Design one half of a handheld probe's housing, 3,000 a year. X runs back from its front along the optical axis, Y up. The halves meet at z=0; yours lies below. Sizes in mm.

The other half brings four M1.6 screws along Z at (17.5, 5), (24.8, -15.2), (94.6, -14.8) and (103.3, -7).

Hold:
- a Ø19.4 optics tube ending at x=76, with a 1.5 groove to Ø16.4 at x=6.5 and a flat at z=-4.5 round the first screw; it pushes back with 50 N
- a 60x7.5x0.8 board, underside z=-4.2, corner (30, -16.9), Ø2.2 holes at (45, -12.2) and (72, -12.2)
- a cord's 7.3 square neck, corner-up, at (116.6, -16), drooping 19°
- a 1.5 wire loop pivoting at (100.7, -11.7), its leg at z=-10.65; folded, the leg runs forward along y=-11.7 and must stay there.

Clear a Ø22 focus wheel about Y (x=25, from y=10), its Ø18.6 cam from y=8.2, an M3 screw standing up to y=13.9 at x=44.7, and a Ø12.8x2 dimmer at (36, -14.4). A 1.5 soft skin, Ø29.2, covers the rear from x=50.

Everything opens along Z, so the shell can be injection moulded in PC-ABS without slides, with drafted bosses and 1.7 mm walls that thin to 0.6 mm beside the dimmer's slot.

The screws go into M1.6 brass inserts, melted into holes of about 2.6 mm in 5.8 mm bosses. The first boss stops at z = -4.5, so its screw clamps the tube on the flat. A half-ring rib, 1.1 mm thick at its edge, enters the groove. With the other half it offers about 79 mm² to the 50 N push, under 1 MPa.

A lip 0.75 mm wide and 1 mm high lines up the halves. If the openings kept their own outlines above z=0, it would lean over the cord's by 0.6 mm a side, the M3 screw's by 0.3 mm and the focus wheel's by 0.04 mm, and would lock on the mould's core. So all three are cut straight up through the lip, 9.2, 4 and 23 mm wide. The board lies on three rests; two carry tapered pegs, 1.6 to 2.0 mm, that enter its holes. The cord's neck is squeezed in a 7.0 mm square opening, so it can't twist. The loop turns in a 1.7 mm hole, and a nub that its leg springs 0.3 mm to pass keeps it folded. The focus wheel and cam get 0.4 mm clearance, and the body steps down at x = 50 to take the skin.

The model, in FreeCAD:

```python
"""Insert shell."""

import math
import FreeCAD as App
import Part
from FreeCAD import Vector

WALL, TAIL_WALL, DRAFT = 1.7, 2, 1
NOSE_R, BODY_R, NOSE_L = 11.4, 13.6, 13.5
KEEL_Y, KEEL_R, KEEL_X, KEEL_BLEND = -10.5, 9.7, 21.5, 0.8
KEEL_NOSE_L, KEEL_NOSE_R = 7.5, 5.4
BEND_X, DROOP = 100.5, 19  # the tail's axis leaves the keel's here
TAIL_R, TAIL_END_R, TAIL_CONE_AT, TAIL_L = 9.8, 6.5, 2.3, 17
RIB_X, RIB_PITCH, RIBS, RIB_R = 52, 2.75, 10, 0.6
NOTCH_L, NOTCH_Y = 11.4, -19
WELL_Y, WELL_R, WELL_GAP = 8.4, 17, 0.4  # scoop for the focus wheel
NUB_X, NUB_Y, NUB_W = 89, -14.1, 2.8
NUB_CATCH, NUB_RAMP, NUB_RUN = 0.3, 15, 2  # each leg of the bail is sprung so far, up a ramp that starts beneath it
SEAT_Z = 4.5  # the front bosses clamp the chassis on two flats
SCREWS = [(17.5, 5, SEAT_Z, 16), (24.8, -15.2, 0, 8), (103.3, -7, 0, 8), (94.6, -14.8, 0, 8)]  # x, y, boss face, length
BOSS_D, TIE_W, SCREW_HOLE = 5.8, 2, 1.9
INSERT_HOLE, INSERT_L = 2.6, 3  # stock hole of an M1.6 heat-set insert; its knurl, 3.0 across, melts into the wall and is not drawn
LIP_W, LIP_H = 0.75, 1
FRONT_RIB_X, REAR_RIB_X, REAR_RIB_Y, CRADLE_T, CRADLE_PLAY = 6.5, 64, -5, 1.3, 0.1
GRIP_X = 50
GRIP_R = 14.6
GRIP_ROUND = 3
GRIP_T = 1.5
SLOPE_X, SLOPE, CROWN_R = 94.9, 47, 100  # the rear face crosses the axis here
CHASSIS_R = 9.7
LOCK_X = 44.7
LOCK_D = 3
GROOVE_R = 8.2
DECK_Y = 8.2
WHEEL_X = 25
WHEEL_Y = 10
WHEEL_R = 11
WHEEL_H = 6.3
CAM_D = 18.6
CAM_H = 6
DIMMER_X = 36
DIMMER_T = 2
BOARD_Z = -4.2
BOARD_T = 0.8
PEGS = [(45, -12.2), (72, -12.2)]
PEG_D = 2
REST_D = 3
REST_RIB = 1
BOARD_TOP = BOARD_Z + BOARD_T
TAIL_SQUARE = 7
BAIL_D = 1.5
BAIL_X = 100.7
BAIL_Y = -11.7
BAIL_Z = 10.65
BAIL_HOLE = 1.7
BAIL_BOSS_D = 3.8
BAIL_BOSS_Z = 3.7
BELOW = Part.makeBox(300, 200, 50, Vector(-100, -100, -50))  # this shell's side of the seam
ORIGIN, X_AXIS, Y_AXIS, Z_AXIS = Vector(0, 0, 0), Vector(1, 0, 0), Vector(0, 1, 0), Vector(0, 0, 1)


def tan(degrees):
    return math.tan(math.radians(degrees))


def along_x(edge):
    """Whether an edge is straight and parallel to X."""
    return isinstance(edge.Curve, Part.Line) and abs(edge.Curve.Direction.x) > 0.99999


def revolved(*outline, rounds=()):
    """A body about X from corners (x, r); rounds: (corner, radius)."""
    corners = [Vector(x, r, 0) for x, r in outline]
    radii = dict(rounds)
    stops = []  # where the outline enters, passes and leaves each corner
    for i, corner in enumerate(corners):
        if i not in radii:
            stops.append((corner, corner, corner))
            continue
        back = (corners[i - 1] - corner).normalize()
        ahead = (corners[(i + 1) % len(corners)] - corner).normalize()
        half_angle = back.getAngle(ahead) / 2
        reach = radii[i] / math.tan(half_angle)
        depth = radii[i] / math.sin(half_angle) - radii[i]
        stops.append((corner + back * reach, corner + (back + ahead).normalize() * depth, corner + ahead * reach))
    edges = []
    for i, (enter, middle, leave) in enumerate(stops):
        edges.append(Part.LineSegment(stops[i - 1][2], enter).toShape())
        if i in radii:
            edges.append(Part.Arc(enter, middle, leave).toShape())
    return Part.Face(Part.Wire(edges)).revolve(ORIGIN, X_AXIS, 360)


def post(x, y, z0, z1, d, draft=DRAFT):
    """A drafted boss or core pin, d across at z0 and wider toward z1."""
    height = abs(z1 - z0)
    return Part.makeCone(d / 2, d / 2 + height * tan(draft), height, Vector(x, y, z0), Vector(0, 0, z1 - z0))


def block(x, y, z0, z1, width, length, draft=DRAFT):
    """A drafted block, width by length at z0 and wider toward z1."""
    growth = 2 * abs(z1 - z0) * tan(draft)
    ends = []
    for z, w, l in ((z0, width / 2, length / 2), (z1, (width + growth) / 2, (length + growth) / 2)):
        ends.append(
            Part.makePolygon(
                [
                    Vector(x - w, y - l, z),
                    Vector(x + w, y - l, z),
                    Vector(x + w, y + l, z),
                    Vector(x - w, y + l, z),
                    Vector(x - w, y - l, z),
                ]
            )
        )
    return Part.makeLoft(ends, True, True)


def centred_box(x, y, length, width, height):
    """A box centred on (x, y, 0)."""
    return Part.makeBox(length, width, height, Vector(x - length / 2, y - width / 2, -height / 2))


def on_tail(body):
    """Move a body from the X axis to the tail's axis."""
    return body.rotated(ORIGIN, Z_AXIS, -DROOP).translated(Vector(BEND_X, KEEL_Y, 0))


def hump(inset):
    """The rear of the barrel with its sloping, crowned end: the grip's outside, less inset."""
    r, start, end = GRIP_R - inset, GRIP_X - 5, BEND_X + 15
    crown = (
        Part.makeCylinder(CROWN_R - inset, 150, Vector(CROWN_R, -75, 0), Y_AXIS)
        .rotated(ORIGIN, Z_AXIS, 270 - SLOPE)
        .translated(Vector(SLOPE_X, 0, 0))
    )
    body = revolved((start, 0), (start, r), (end, r), (end, 0)).rotated(ORIGIN, X_AXIS, 180).common(crown)
    rear = max(body.Faces, key=lambda face: face.CenterOfMass.x)
    return body.makeFillet(max(GRIP_ROUND - inset, 0.5), rear.Edges)


def keel(inset):
    """The keel under the barrel and the drooping tail."""
    r, front, slim = KEEL_R - inset, KEEL_X - KEEL_NOSE_L + inset, KEEL_NOSE_R - inset * 0.6
    tail_r, cone = TAIL_R - inset, (TAIL_R - TAIL_END_R) / (TAIL_L - TAIL_CONE_AT)
    end = TAIL_L - inset * TAIL_WALL / WALL
    end_r = tail_r - (end - TAIL_CONE_AT) * cone
    body = revolved(
        (front - 1.2, 0),
        (front, slim),
        (KEEL_X + inset / 4, r),
        (BEND_X - 1, r),
        (BEND_X + 3, r - 3),
        (BEND_X + 3, 0),
        rounds=[(1, 1.5), (2, 1.5)],
    ).translated(Vector(0, KEEL_Y, 0))
    tail = revolved(
        (-26, 0),
        (-26, tail_r),
        (TAIL_CONE_AT, tail_r),
        (end - 0.2, end_r),
        (end + 0.3, 0),
        rounds=[(2, 6), (3, 0.8 if inset <= 0 else 0.3)],
    )
    return body.fuse(on_tail(tail))


def housing(inset):
    """The outside of both shells, less inset."""
    r, step = BODY_R - inset, GRIP_X - inset
    nose = [(3, 0), (2.9, NOSE_R - inset + 0.4)] if inset else [(-0.3, 0), (0.05, NOSE_R)]  # end faces lean for draft
    barrel = revolved(
        *nose,
        (NOSE_L, r),
        (step - 0.3, r),
        (step + 0.3, r - 1),
        (step + 0.3, 0),
        rounds=[(1, 0.3 if inset else 1.2), (2, 12)],
    )
    return barrel.fuse(hump(GRIP_T + inset)).fuse(keel(inset))


def seam_plate(inset):
    """The housing's section at the seam, raised to the lip's height."""
    face = max(housing(inset).common(BELOW).Faces, key=lambda face: face.CenterOfMass.z)
    return face.extrude(Vector(0, 0, LIP_H))


def seam_band(outer, inner):
    """The band along the seam between two insets from the outside."""
    return seam_plate(outer).cut(seam_plate(inner))


def shell_outside():
    """Housing with its blend, its keel ribs and the nubs that keep the bail folded."""
    body = housing(0)
    creases = [
        edge
        for edge in body.Edges
        if along_x(edge) and KEEL_X < edge.CenterOfMass.x < GRIP_X and KEEL_Y < edge.CenterOfMass.y < 0
    ]
    body = body.makeFillet(KEEL_BLEND, creases)
    ribs = []
    for k in range(RIBS):
        circle = Part.Circle(Vector(RIB_X + k * RIB_PITCH, KEEL_R - 0.1, 0), Z_AXIS, RIB_R)
        rib = Part.Face(Part.Wire([circle.toShape()])).revolve(ORIGIN, X_AXIS, 180)
        ribs.append(rib.rotated(ORIGIN, X_AXIS, 90).translated(Vector(0, KEEL_Y - 0.01, 0)))
    edge_y, edge_z = NUB_Y + NUB_W / 2 - 0.3, BAIL_Z - BAIL_D / 2 + NUB_CATCH
    outline = [  # one ramp to open the bail, one to fold it
        (edge_y - 5, 7),
        (edge_y - 5, edge_z - 5 * tan(NUB_RAMP)),
        (edge_y, edge_z),
        (edge_y + 5, edge_z - 5 * tan(NUB_RAMP)),
        (edge_y + 5, 7),
        (edge_y - 5, 7),
    ]
    ramps = Part.Face(Part.makePolygon([Vector(NUB_X - NUB_W, y, z) for y, z in outline])).extrude(
        Vector(2 * NUB_W, 0, 0)
    )
    nub = block(
        NUB_X, NUB_Y + NUB_RUN / 2, 7.5, 11.5, NUB_W + 0.3, NUB_W + 0.3 + NUB_RUN, -4
    ).common(ramps)
    return body.multiFuse(ribs).fuse(nub).fuse(nub.mirror(ORIGIN, Z_AXIS))


def upright(x, y, r, height):
    """A cylinder that rises along Y."""
    return Part.makeCylinder(r, height, Vector(x, y, 0), Y_AXIS)


def wheel_well():
    scoop = Part.makeCylinder(WELL_R, 2 * BODY_R, Vector(WHEEL_X, WELL_Y + WELL_R, -BODY_R))
    room = Part.makeBox(
        4 * WHEEL_R, WHEEL_H, 4 * WHEEL_R, Vector(WHEEL_X - 2 * WHEEL_R, WHEEL_Y - WELL_GAP, -2 * WHEEL_R)
    )
    return (
        upright(WHEEL_X, DECK_Y, WHEEL_R + WELL_GAP, WHEEL_Y)
        .common(scoop.fuse(room))
        .fuse(upright(WHEEL_X, DECK_Y, CAM_D / 2 + WELL_GAP, CAM_H))
    )


def shell_sinks():
    """Holes that open to the outside of a shell."""
    return [
        post(BAIL_X, BAIL_Y, 1 - BAIL_BOSS_Z, -12, BAIL_HOLE, 0.6),
        post(BAIL_X, BAIL_Y, -9.1, -10.5, BAIL_HOLE, 35),
        block(DIMMER_X, NOTCH_Y - 2, 0, -8, NOTCH_L, 4),
    ]


inside = []
for x, y, face, _ in SCREWS:
    inside.append(post(x, y, -face, -14, BOSS_D))
for x, y, *_ in SCREWS[1::2]:  # ties to the keel's wall
    inside.append(block(x, y - 3, 0, -9, TIE_W, 4))
inside.append(post(BAIL_X, BAIL_Y, -BAIL_BOSS_Z, -10, BAIL_BOSS_D))
tie_angle = math.degrees(math.atan2(SCREWS[2][1] - BAIL_Y, SCREWS[2][0] - BAIL_X))
inside.append(  # tie to the next boss
    block(BAIL_BOSS_D / 2, 0, -BAIL_BOSS_Z, -BAIL_BOSS_Z - 6, BAIL_BOSS_D, TIE_W)
    .rotated(ORIGIN, Z_AXIS, tie_angle)
    .translated(Vector(BAIL_X, BAIL_Y, 0))
)
inside.append(post(DIMMER_X, PEGS[0][1], BOARD_Z, -10, PEG_D))  # rest under the potentiometer
for x, y in PEGS:
    inside.append(post(x, y, BOARD_Z, -10, REST_D))
    inside.append(post(x, y, BOARD_TOP - 0.1, BOARD_Z - 0.1, PEG_D - 0.4, 15))
    inside.append(block(x, y - 3, BOARD_Z - 0.3, BOARD_Z - 5.3, REST_RIB, 6))  # takes the thumb's push on the dimmer wheel
rear_part = Part.makeBox(10, 30, 30, Vector(REAR_RIB_X - 5, REAR_RIB_Y, -30))
for x, r, part in (
    (FRONT_RIB_X, GROOVE_R + CRADLE_PLAY, BELOW),
    (REAR_RIB_X, CHASSIS_R + CRADLE_PLAY, rear_part),
):
    rib = revolved(
        (x - CRADLE_T / 2 + 0.1, r),
        (x - CRADLE_T / 2 - 0.1, r + 4),
        (x + CRADLE_T / 2 + 0.1, r + 4),
        (x + CRADLE_T / 2 - 0.1, r),
    )
    inside.append(rib.common(part))
inside = inside[0].multiFuse(inside[1:])

tail_hole = centred_box(0, 0, 7, TAIL_SQUARE, TAIL_SQUARE)  # square, so that the cord can't twist
tail_hole = (
    tail_hole.makeFillet(1, [edge for edge in tail_hole.Edges if along_x(edge)])
    .rotated(ORIGIN, X_AXIS, 45)
    .translated(Vector(TAIL_L, 0, 0))
)

# Gaps straight up through the lip, a little wider than the openings at z = 0, so that it leaves the mould's core
lip_gaps = [on_tail(centred_box(TAIL_L, 0, 7, 9.2, 4))]  # the square hole is 9.07 across its rounded corners
for x, d in ((LOCK_X, LOCK_D), (WHEEL_X, 2 * WHEEL_R)):
    lip_gaps.append(centred_box(x, CHASSIS_R + 3, d + 2 * WELL_GAP + 0.2, 6, 4))

lip = seam_band(WALL - LIP_W, WALL)
for gap in lip_gaps:
    lip = lip.cut(gap)

half = (
    shell_outside()
    .common(BELOW)
    .cut(housing(WALL))
    .fuse(inside.common(housing(WALL / 2)))
    .fuse(lip)
    .cut(Part.makeCylinder(CHASSIS_R + CRADLE_PLAY, 8, Vector(-4, 0, 0), X_AXIS))
    .cut(on_tail(tail_hole))
    .cut(wheel_well())
    .cut(upright(LOCK_X, CHASSIS_R, LOCK_D / 2 + WELL_GAP, 6))
    .cut(centred_box(DIMMER_X, NOTCH_Y + 1, NOTCH_L, 3, DIMMER_T + 0.6))
)
for sink in shell_sinks():
    half = half.cut(sink)
for x, y, face, _ in SCREWS:
    half = half.cut(post(x, y, -face - INSERT_L, 1 - face, INSERT_HOLE - 0.08, 0.6))
    half = half.cut(post(x, y, -face - INSERT_L - 1.4, -face, SCREW_HOLE))

result = half.removeSplitter()
Part.show(result)
```
